The tail of a drone is also its battery door, opened at every battery change by a gloved hand. Datum: the keel's rear end, at its underside, on the centreline.

- Bulkhead: top edge 104 mm up, front face 52 mm forward, 22 mm thick.
- Keel floor, 1 mm thick: captive M3 thumb screws from below, 28 mm each side, 14 mm forward.
- Battery tray when home: rear edge 21 mm forward, top 11 mm up. If its latch opens, the door must hold tray and battery, 20 N.
- Tray handle: reaches 48 mm aft, 37 mm each side, up to 27 mm high.
- Body section to match: half widths of 50 mm at the bottom, 63 mm at 78 mm height, 58 mm at 114 mm.
- Side panel ends: inner faces about 56 mm out at 50 mm height; keep them from being pushed in.
- An antenna plug overhead, 120 mm up.
- Rain. Make 60 a year.

Two thumb screws are all that a gloved hand should need, so the top must hold itself. Two tongues reach over the bulkhead and hook 3 mm down its front face. The door lifts off with 3.5 mm of upward movement, which stays clear of the antenna plug.

Hooks, lugs and a hollow tapering shell in one piece suit sintered PA12. The skin is about 1.4 mm thick, and a frame 4 mm long stiffens the open mouth.

At the bottom, two lugs lie on the keel's floor with heat-set inserts for the screws. A pad on each lug stands 2 mm behind the tray's edge. It catches a tray whose latch has opened, and the door cannot close on a tray left further out.

The hollow holds the handle. Tabs reach behind the side panels' ends. Seven slots, 36 x 3 mm, drain the lowest part of the belly.

CAD program (build123d, mm):

```python
"""Tail door. Angled tail: it hooks over the rear bulkhead and is held down by two captive thumb screws; it shuts only on a tray that is home, and backs up the latch.
The origin is on the ground under the drone's middle, with y aft and z up; the brief's datum, the keel's rear end at its underside, is at (0, 376, 208)."""

from math import copysign
from build123d import *

STATION = 335  # arms before and behind the middle
ARM_Z = 286
BODY_Y = 376  # where head and tail meet the fuselage
BELLY_Z = 208
TAIL_Z = 322
BELLY_W = 50
WAIST_W = 63
WALL = 1.4
PLAY = 0.5
SIDES = (1, -1)
CORNERS = ((1, -1), (-1, -1), (-1, 1), (1, 1))  # front left, front right, rear right, rear left
INSERT_D = 4
INSERT_HOLE = 5.5
BOSS_D = 8
BULK_T = 22
BULK_TOP = 312
HEAD_SCREW_X, BELLY_SCREW_X = 20, 28
KEEL_T = 1
FLOOR_Z = BELLY_Z + KEEL_T
LUG_Y = 362  # head and tail are screwed to the keel here
TRAY_T = 2
TRAY_Z = 217
TRAY_TOP = TRAY_Z + TRAY_T
SKIRT_W = 64
LAP = 6
TAIL_ROWS = ((BODY_Y + PLAY, BELLY_W, BELLY_Z, WAIST_W, ARM_Z, 58, TAIL_Z, 8), (404, 49, 208, 62, 286, 56, 322, 9), (432, 47, 208, 60, 286, 54, 322, 10),
             (460, 44, 211, 57, 286, 51, 321, 11), (486, 41, 223, 53, 287, 47, 319, 11), (511, 38, 245, 48, 288, 42, 314, 10), (536, 33, 274, 40, 291, 34, 305, 7))
LUG_H, TONGUE_T, TONGUE_W, HOOK_H, PANEL_STOP = 7, 3, 14, 3, (53.5, 55.5, 255, 10)  # stop: inner and outer x, z, height
MOUTH_FRAME = (4, 7)  # length and depth of the frame that stiffens the tail's open end
TAIL_VENT, TAIL_VENT_PITCH, TAIL_VENTS = (36, 3), 7, 7  # under the tail
UP = (Align.CENTER, Align.CENTER, Align.MIN)


def across(y):
    """Sketch plane square to the fuselage: (x, z), facing forward."""
    return Plane.XZ.offset(-y)


def along(x):
    """Sketch plane along the fuselage: (y, z), facing left."""
    return Plane.YZ.offset(x)


def outline(corners, plane=Plane.XY):
    """A polygon of corners (u, v) or (u, v, radius)."""
    face = Face(Wire.make_polygon([(u, v, 0) for u, v, *_ in corners]))
    for u, v, *radius in corners:
        if radius and radius[0]:
            face = face.fillet_2d(radius[0], [face.vertices().sort_by_distance((u, v, 0))[0]])
    return plane * (face if face.normal_at().Z > 0 else -face)


def both_sides(half):
    """A right half of corners, and its mirror image."""
    return [*half, *((-u, *rest) for u, *rest in reversed(half))]


def hull(row, plane, inset=0):
    """Section of head or tail: a hexagon of belly, waist and top with round corners."""
    belly_w, belly_z, waist_w, waist_z, top_w, top_z, r = row
    return outline(both_sides([(belly_w - inset, belly_z + inset, r - inset), (waist_w - inset, waist_z, 20), (top_w - inset, top_z - inset, r - inset)]), plane)


LUG_SCREWS = [(s * BELLY_SCREW_X, f * LUG_Y) for s, f in CORNERS]


def lugs(fore):
    """Two lugs that lie on the keel's floor, each for an insert."""
    y = fore * BODY_Y
    with BuildPart() as pair:
        for s in SIDES:
            corners = [(fore * (LUG_Y - BOSS_D / 2 - 1), FLOOR_Z), (y + fore * PLAY, FLOOR_Z), (y + fore * PLAY, BELLY_Z + 0.5), (y + fore * 14, BELLY_Z + 0.5),
                       (y + fore * 2, FLOOR_Z + LUG_H), (fore * (LUG_Y - BOSS_D / 2 - 1), FLOOR_Z + LUG_H, 1)]
            extrude(outline(corners, along(s * BELLY_SCREW_X)), BOSS_D / 2 + 2, both=True)
            with Locations((s * BELLY_SCREW_X, fore * LUG_Y, FLOOR_Z)):
                Hole(INSERT_D / 2, INSERT_HOLE)
    return pair.part


def panel_stops(fore, skin):
    """Two tabs that reach from head or tail behind the free ends of the side panels."""
    (x0, x1, z, height), rim = PANEL_STOP, BODY_Y + PLAY
    patch = lambda s, x, y0, y1: outline([(s * x0, fore * y0), (s * x, fore * y0), (s * x, fore * y1), (s * x0, fore * y1)], Plane.XY.offset(z))
    with BuildPart() as stops:
        for s in SIDES:
            extrude(patch(s, SKIRT_W, rim, rim + 4), height)
        add(skin, mode=Mode.INTERSECT)
        for s in SIDES:
            extrude(patch(s, x1, rim - LAP, rim + 1), height)
    return stops.part


(rim, *mouth), hook = TAIL_ROWS[0], STATION - BULK_T / 2
with BuildPart() as skin:
    loft([hull(row, across(y)) for y, *row in TAIL_ROWS])
with BuildPart() as frame:
    extrude(hull(mouth, across(rim), WALL / 2), -MOUTH_FRAME[0])
    extrude(hull(mouth, across(rim), MOUTH_FRAME[1]), -MOUTH_FRAME[0], mode=Mode.SUBTRACT)
with BuildPart() as tail:
    add(skin.part)
    loft([hull(row, across(y - WALL * (y == TAIL_ROWS[-1][0])), WALL + (y > 470) * 0.3) for y, *row in TAIL_ROWS], mode=Mode.SUBTRACT)
    add(frame.part)
    add(lugs(1))
    add(panel_stops(1, skin.part))
    with Locations(*((x - copysign(2, x), y - 3.5, FLOOR_Z + LUG_H - 1) for x, y in LUG_SCREWS[2:])):
        Box(BOSS_D - 1, 3, TRAY_TOP + 3 - FLOOR_Z - LUG_H, align=UP)
    low, high = BULK_TOP, BULK_TOP + TONGUE_T
    for s in SIDES:
        extrude(outline([(hook - 4, BULK_TOP - HOOK_H), (hook - 1, BULK_TOP - HOOK_H), (hook, BULK_TOP - HOOK_H + 1), (hook, low), (rim, low), (rim + 24, TAIL_Z - 1),
                         (rim, TAIL_Z - 1), (rim, high), (hook - 4, high, 2)], along(s * HEAD_SCREW_X)), TONGUE_W / 2, both=True)
    with BuildSketch(Plane.XY.offset(BELLY_Z - 1)), Locations((0, TAIL_ROWS[2][0])), GridLocations(TAIL_VENT_PITCH, 0, TAIL_VENTS, 1):
        SlotOverall(*TAIL_VENT, rotation=90)
    extrude(amount=6, mode=Mode.SUBTRACT)

result = tail.part
```
